Air tubes and sensor leads pass behind a moving aluminium bracket and would rub on its back edge. This part keeps them off it.

- Bracket: a level plate, 6 mm thick, with a straight back edge
- Available on its underside: two M4 threads, 16 mm in front of the back edge and 10 mm apart
- One of them also takes a stop bolt, whose lock nut (7 mm across flats) must bear on this part.
- The tubes are soft, 4 mm across, and press with a few newtons.
- They move with every stroke, up to 20 times a minute, so they must meet no sharp edge.
- The part travels with the head: keep it light.

The tubes need a smooth face just behind the bracket's edge. A strip of 1 mm stainless sheet with one fold provides it and weighs under 10 g.

The flat part is 25 × 25 mm and lies under the bracket. Two 4.5 mm holes use the threads already there: a button screw holds one, the stop bolt's lock nut clamps the other. Two fixings also keep it from turning.

The back is folded up 8 mm. It stands 2 mm behind the bracket's edge, covers its 6 mm thickness and ends 1 mm above it. The tubes come down from above and pass its upper edge first. The bend has an outer radius of 2 mm, so where they turn in under the bracket they run over a curve. Stainless keeps its surface smooth where a coating would wear through. After cutting and folding, tumbling takes off the burrs.

Tumbling hardly rounds a square edge, and the tubes would rub on the fold's upper edge and its corners with every stroke. So the two upper corners have a radius of 3 mm, and the upper and side edges of the fold are fully rounded, to a radius of 0.5 mm, and polished. The rounding runs on along the sides of the flat part. It is done on the flat blank, before folding; polishing comes last. The corners dip below the bracket's upper face only in the outermost 0.8 mm at each side.

CAD program (build123d, mm):

```python
"""Cable guide. Keeps the tubes off the bracket's back edge, which lies at y = 51; the bracket's underside is at z = 1."""

import math
from collections import namedtuple
from build123d import *

SHEET = 1
SHEET_R = 1
GUIDE_SCREWS = [(26, 35), (36, 35)]          # the second is the stop bolt of the swing
GUIDE_X, GUIDE_Y, GUIDE_H = (16, 41), (29, 54), 8
GUIDE_CORNER, GUIDE_EDGE = 3, 0.49           # upper corners; full round of the sheet's edge, a hair under half its thickness so that the solid builds
PITCH = {2: 0.4, 2.5: 0.45, 3: 0.5, 4: 0.7, 5: 0.8, 6: 1, 7: 1, 12: 1.5, 16: 1.5}
CLEAR = {2.5: 2.9, 3: 3.4, 4: 4.5, 5: 5.5, 6: 6.6}
X, Y, Z = Vector(1, 0, 0), Vector(0, 1, 0), Vector(0, 0, 1)
CUT = Mode.SUBTRACT


def facing(at, way, x=None):
    """A place whose z points along way."""
    return Plane(Vector(at), x_dir=x, z_dir=way).location


def across(axis, at):
    """The sketch plane square to an axis: (y, z) on x, (x, z) on y, (x, y) on z."""
    return {"x": Plane.YZ.offset(at), "y": Plane.XZ.offset(-at), "z": Plane.XY.offset(at)}[axis]


def prism(axis, span, corners, mode=Mode.ADD):
    """Sketches corners (u, v) or (u, v, radius) and extrudes them over span."""
    with BuildSketch(across(axis, span[0])) as sketch:
        Polygon(*[c[:2] for c in corners], align=None)
        for u, v, r in (c for c in corners if len(c) == 3):
            fillet(sketch.vertices().sort_by_distance((u, v, 0))[0], r)
    extrude(sketch.sketch, span[1] - span[0], dir={"x": X, "y": Y, "z": Z}[axis], mode=mode)


def turned(profile, mode=Mode.ADD, start=0, sweep=360):
    """Revolves (radius, z) points about z."""
    with BuildSketch(Plane.XZ.rotated((0, 0, start))) as sketch:
        Polygon(*profile, align=None)
    revolve(sketch.sketch, Axis.Z, sweep, mode=mode)


Bore = namedtuple("Bore", "kind d at way depth through sink")


def plain(d, at, way, depth, through=True, sink=None):
    return Bore("drill", d, Vector(at), way, depth, through, sink)


def pilot(hole):
    """Diameter and depth of the drill that goes before a tap or a reamer."""
    if hole.kind == "tap":
        return round(hole.d - PITCH[hole.d], 2), hole.depth + (0 if hole.through else 2 * PITCH[hole.d])
    if hole.kind == "ream":
        return round(hole.d - 0.2, 1) if hole.d < 13 else math.floor(4 * hole.d - 0.8) / 4, hole.depth + (0 if hole.through else 1)
    return hole.d, hole.depth


def drill(holes):
    """Cuts a table of holes."""
    cutters = []
    for hole in holes:
        d, depth = pilot(hole)
        side = [(hole.d / 2, 0)]
        if hole.sink:
            r, deep = hole.sink[0] / 2, hole.sink[1]
            side = [(r, 0), (r, deep), (hole.d / 2, deep)] if deep else [(r, 0), (hole.d / 2, r - hole.d / 2)]
        side.append((hole.d / 2, hole.depth))
        if depth > hole.depth:
            side += [(d / 2, hole.depth), (d / 2, depth)]
        with BuildPart() as cutter:
            turned([(0, 0), *side, (0, depth + (0 if hole.through else 0.3 * d))])
        cutters.append(facing(hole.at, hole.way) * cutter.part)
    for way in dict.fromkeys(tuple(hole.way) for hole in holes):
        add([c for c, hole in zip(cutters, holes) if tuple(hole.way) == way], mode=CUT)


GUIDE_HOLES = [plain(CLEAR[4], (*at, 0), Z, SHEET) for at in GUIDE_SCREWS]

t, r, (front, back) = SHEET, SHEET_R, GUIDE_Y
with BuildPart() as p:
    prism("x", GUIDE_X, [(front, 0), (back, 0, r + t), (back, GUIDE_H), (back - t, GUIDE_H), (back - t, t, r), (front, t)])
    fillet(p.edges().filter_by(Axis.Y).group_by(Axis.Z)[-1], GUIDE_CORNER)
    fillet(p.edges().filter_by(Axis.X).group_by(Axis.Z)[-1], GUIDE_EDGE)     # runs on round the corners and along both sides; polished
    drill(GUIDE_HOLES)

result = p.part
```
